Needed 1,500 times a year, this cover closes the underside of a 40.5 x 20 mm servo, draws heat from its circuit board and takes the clamping screws. With heights from its own underside, a case lip 39.24 x 18.74 mm with 1.1 mm corners must bottom at 2.7 mm, and an O-ring needs the cover's rim at 4.4; four M2 screws at ±17.75, ±7.5 from the middle have heads 3.5 x 1.3 mm that may not stand out below. The board, round-ended with 20.5 mm between centres and 8.7 mm radius, has its underside at 2.4 and must not be touched by metal; pins below it reach down to 1.7, and a soft heat pad 2 mm thick needs squeezing by a quarter. Dust, oil mist and hard landings are normal.

The cover is a heat path as well as a lid, so I mill it from 6061-T6. The inside and outline come from one side, the head reliefs from the other.

The floor lies at 0.9 mm. That leaves 1.5 mm under the board, so the 2 mm pad is squeezed by a quarter, and pins at 1.7 stay 0.8 mm clear of metal.

The well has 7.4 mm end radii, which leaves about 0.76 mm of wall to the screw-head reliefs. Around the board a wider ledge of 9.0 mm radius lies at 2.25, 0.15 below it. A thick board therefore can't hold the cover off its seal.

The corner reliefs are 1.3 mm high, so the heads finish flush, with 1.4 mm of metal between head and lip. The rim round the lip is 0.6 mm thick.

CAD program (CadQuery, mm):

```python
"""Bottom cover."""

import cadquery as cq

CASE_L, CASE_W, CASE_R = 40.5, 20, 1.2
WALL = 1.2
EDGE = 0.3  # chamfer on the edges that show
COVER_Z = 4.4  # rim of the bottom cover
RIM, RIM_R = 0.6, 1.1  # the covers' rims round the lips of the middle case
LOWER_RIM_H = 1.7
MIDDLE_Z = COVER_Z - LOWER_RIM_H
ROOM_R = CASE_W / 2 - WALL
SCREW_IN = 2.5  # case screws from both outer faces
SCREWS = [(i * (CASE_L / 2 - SCREW_IN), j * (CASE_W / 2 - SCREW_IN)) for i, j in ((-1, -1), (1, -1), (1, 1), (-1, 1))]
CASE_HEAD_H = 1.3
CASE_HOLE = 2.2
OUTPUT_X = -CASE_L / 2 + CASE_W / 2
RELIEF_L, RELIEF_W, RELIEF_R = 5.1, 4.6, 2.1  # corner reliefs for the screw heads
FLOOR_Z, WELL_R = 0.9, 7.4  # well for the parts under the board
BOARD_T = 1
BOARD_SUNK = 0.7
BOARD_TOP_Z = MIDDLE_Z + BOARD_SUNK
BOARD_Z = BOARD_TOP_Z - BOARD_T
LEDGE_Z, LEDGE_R = BOARD_Z - 0.15, ROOM_R + 0.2  # a thick or shifted board can't hold the cover off its seal


def case_block(z, height, inset=0.0, radius=CASE_R):
    return (
        cq.Workplane("XY", origin=(0, 0, z))
        .rect(CASE_L - 2 * inset, CASE_W - 2 * inset)
        .extrude(height)
        .edges("|Z")
        .fillet(radius)
    )


def oval(radius, z, height):
    """The round-ended room inside the cases."""
    return (
        cq.Workplane("XY", origin=(0, 0, z))
        .slot2D(-2 * OUTPUT_X + 2 * radius, 2 * radius)
        .extrude(height)
    )


reliefs = (
    cq.Workplane("XY")
    .rarray(CASE_L, CASE_W, 2, 2)
    .rect(2 * RELIEF_L, 2 * RELIEF_W)
    .extrude(CASE_HEAD_H)
    .edges("|Z")
    .fillet(RELIEF_R)
)
recess = case_block(MIDDLE_Z, LOWER_RIM_H, RIM, RIM_R)
board_room = oval(LEDGE_R, LEDGE_Z, MIDDLE_Z - LEDGE_Z)
well = oval(WELL_R, FLOOR_Z, BOARD_Z - FLOOR_Z)
screw_holes = cq.Workplane("XY").pushPoints(SCREWS).circle(CASE_HOLE / 2).extrude(COVER_Z)

cover = (
    case_block(0, COVER_Z)
    .cut(reliefs)
    .faces("<Z")
    .edges()
    .chamfer(EDGE)
    .cut(recess)  # takes the lower lip
    .cut(board_room)  # the board's ledge
    .cut(well)
    .cut(screw_holes)
)

result = cover
```
